A square key turns this small bevel wheel, which drives the draw ring of a collet chuck. Two per chuck, 6,000 a year. Distances run outward from the chuck's axis, along the pinion's own.
- Ring: 40 straight teeth from 28 to 40, apex on the chuck's axis, module 2 at the large end, 20°, addendum 0.5 and shift −0.35 modules, already thinned for backlash. Ratio 4:1.
- Housing: 25 mm bore from about 42 to the rim at 62.5, with room of the same width inward to 28; 6 mm bore from 16.5 to 23, with a 14 mm spot face at 23. It is fitted from outside, and nothing may stand past the rim.
- Stop pin: 3.4 mm, crossing the 25 mm bore at 55, its centreline 11 mm beside the axis.
- Key: 9.5 mm square, corners turned to 12.8, entering 11 mm; its ejector spring, 14 to 16 mm across, presses on the outer end.
- Load: 14 N m; 5,000 rpm of the chuck.

To go in from outside, the teeth must pass the 25 mm bore, so their tips are turned down to 24.7 mm and the head behind them is 24.96. Head and 5.96 mm pilot carry the wheel on both sides of the mesh, where the tooth force is 14/0.0085 = 1.65 kN.

Ten teeth give the ratio. The long addendum and positive shift match the ring's. Between teeth and head a 13 mm neck lets the cutter run out; 14 N m twists it with only 32 MPa.

The steel is 20MnCr5, case-hardened for hard flanks over a tough core. It is turned from bar, the square is broached, and the gaps are milled. After hardening and tumbling the journals are ground.

The socket is 9.6 mm square and 11 deep, over a drilled hole that takes the broach's chips. A groove 3.6 mm wide takes the stop pin and still leaves about 2.5 mm of wall to the socket's corners. The crown ends at 61.5, inside the rim.

The model, in CadQuery:

```python
"""Pinion."""

from math import acos, atan2, cos, degrees, hypot, pi, radians, sin, tan
import cadquery as cq

BREAK = 0.4
CORNER_R = 0.5
DRILL_POINT = 118
MODULE, PINION_TEETH, RING_TEETH, PRESSURE_ANGLE = 2, 10, 40, 20
PINION_ADDENDUM = 1.35
SHIFT = 0.35
FLANK_DEPTH = 1.15
TOE, HEEL = 28, MODULE * RING_TEETH / 2  # ends of the teeth, from the chuck's axis
OVERRUN = 1.2  # of the gaps past these ends
RATIO = RING_TEETH / PINION_TEETH
PINION_CONE = degrees(atan2(PINION_TEETH, RING_TEETH))
CONE_DISTANCE = hypot(HEEL, HEEL / RATIO)
PINION_TIP_SLOPE = tan(radians(PINION_CONE) + atan2(PINION_ADDENDUM * MODULE, CONE_DISTANCE))
PINION_BORE = 25
PILOT_BORE = 6
PLAY = 0.04
PINION_TOP, CROWN_D, CROWN_DROP, CENTRE_HOLE = 61.5, 18, 0.5, 2
SQUARE = 9.6
SQUARE_CSK = 14
SQUARE_DEPTH, SQUARE_DRILL, SQUARE_DRILLED = 11, 9.8, 15
PILOT_END = 17
SHOULDER = 23.6
SHOULDER_D = 10
TEETH_D, NECK_D, HEAD_START, GROOVE_D, GROOVE_W, GROOVE_R = 24.7, 13, 44, 18.3, 3.6, 1.5
RETAINER_X = 55


def point_length(d):
    return d / 2 / tan(radians(DRILL_POINT / 2))


def gap_outline(cone, shift, thinning):
    """Involute flanks and root of one tooth gap on the back cone. The apex is the origin, the gear's axis is z."""
    alpha = radians(PRESSURE_ANGLE)
    pitch_r = CONE_DISTANCE * tan(radians(cone))
    base_r = pitch_r * cos(alpha)
    foot_r, top_r = max(base_r, pitch_r - FLANK_DEPTH * MODULE), pitch_r + (1.5 + shift) * MODULE
    width = MODULE * (pi / 2 - 2 * shift * tan(alpha)) + thinning
    flank, slopes = [], []
    for step in range(7):
        r = foot_r + (top_r - foot_r) * (step / 6) ** 2
        pressure = acos(base_r / r)
        turn = width / 2 / pitch_r + tan(pressure) - pressure - tan(alpha) + alpha
        flank.append((r * cos(turn) - pitch_r, r * sin(turn)))
        slopes.append((cos(turn + pressure), sin(turn + pressure)))
    other_flank = [(x, -y) for x, y in flank]
    other_slopes = [(x, -y) for x, y in slopes]
    # The root arc is tangent to both flanks
    root = flank[0][0] - flank[0][1] * (1 - slopes[0][1]) / slopes[0][0]
    across, along = cos(radians(cone)), sin(radians(cone))
    back = cq.Plane(
        origin=(CONE_DISTANCE * along, 0, CONE_DISTANCE * across),
        xDir=(across, 0, -along),
        normal=(along, 0, across),
    )
    return (
        cq.Workplane(back)
        .spline(flank, tangents=[slopes[0], slopes[-1]])
        .lineTo(*other_flank[-1])
        .spline(other_flank, tangents=[other_slopes[0], other_slopes[-1]])
        .moveTo(*other_flank[0])
        .threePointArc((root, 0), flank[0])
        .wire()
        .val()
    )


def tooth_gap(cone, shift, thinning=0):
    """The gap tapers to the apex, and runs out past toe and heel."""
    outline = gap_outline(cone, shift, thinning)
    return cq.Solid.makeLoft([outline.scale(end / HEEL) for end in (TOE - OVERRUN, HEEL + OVERRUN)], True)


pilot, shoulder, tips, head = (PILOT_BORE - PLAY) / 2, SHOULDER_D / 2, TEETH_D / 2, (PINION_BORE - PLAY) / 2
gap = tooth_gap(PINION_CONE, SHIFT)
pinion = (
    cq.Workplane("XZ")
    .moveTo(0, PILOT_END + CENTRE_HOLE / 2)
    .lineTo(CENTRE_HOLE / 2, PILOT_END)
    .lineTo(pilot - BREAK, PILOT_END)
    .lineTo(pilot, PILOT_END + BREAK)
    .lineTo(pilot, SHOULDER - CORNER_R)
    .tangentArcPoint((CORNER_R, CORNER_R))
    .lineTo(shoulder, SHOULDER)
    .lineTo(shoulder, TOE - CORNER_R)
    .tangentArcPoint((CORNER_R, CORNER_R))
    .lineTo(TOE * PINION_TIP_SLOPE, TOE)
    .lineTo(tips, tips / PINION_TIP_SLOPE)
    .lineTo(tips, HEEL)
    # Neck
    .lineTo(NECK_D / 2 + GROOVE_R, HEEL)
    .tangentArcPoint((-GROOVE_R, GROOVE_R))
    .lineTo(NECK_D / 2, HEAD_START - GROOVE_R)
    .tangentArcPoint((GROOVE_R, GROOVE_R))
    .lineTo(head, HEAD_START)
    # Retainer groove
    .lineTo(head, RETAINER_X - GROOVE_W / 2)
    .lineTo(GROOVE_D / 2 + GROOVE_R, RETAINER_X - GROOVE_W / 2)
    .tangentArcPoint((-GROOVE_R, GROOVE_R))
    .lineTo(GROOVE_D / 2, RETAINER_X + GROOVE_W / 2 - GROOVE_R)
    .tangentArcPoint((GROOVE_R, GROOVE_R))
    .lineTo(head, RETAINER_X + GROOVE_W / 2)
    .lineTo(head, PINION_TOP - CROWN_DROP - BREAK)
    .lineTo(head - BREAK, PINION_TOP - CROWN_DROP)
    .lineTo(CROWN_D / 2, PINION_TOP)
    .lineTo(0, PINION_TOP)
    .close()
    .revolve(360, (0, 0, 0), (0, 1, 0))
)
gaps = cq.Workplane("XY").polarArray(0, 0, 360, PINION_TEETH).eachpoint(lambda loc: gap.moved(loc))
pinion = pinion.cut(gaps)

# Key socket, with chip room under the square
pinion = (
    pinion.faces(">Z")
    .workplane(origin=(0, 0, PINION_TOP))
    .cskHole(SQUARE_DRILL, SQUARE_CSK, 90, depth=SQUARE_DRILLED)
)
square = (
    cq.Workplane("XY", origin=(0, 0, PINION_TOP))
    .rect(SQUARE, SQUARE)
    .extrude(-SQUARE_DEPTH)
    .edges("|Z")
    .fillet(CORNER_R)
)
drill_point = cq.Solid.makeCone(
    SQUARE_DRILL / 2,
    0,
    point_length(SQUARE_DRILL),
    pnt=cq.Vector(0, 0, PINION_TOP - SQUARE_DRILLED),
    dir=cq.Vector(0, 0, -1),
)
pinion = pinion.cut(square).cut(cq.Workplane(obj=drill_point))

result = pinion
```
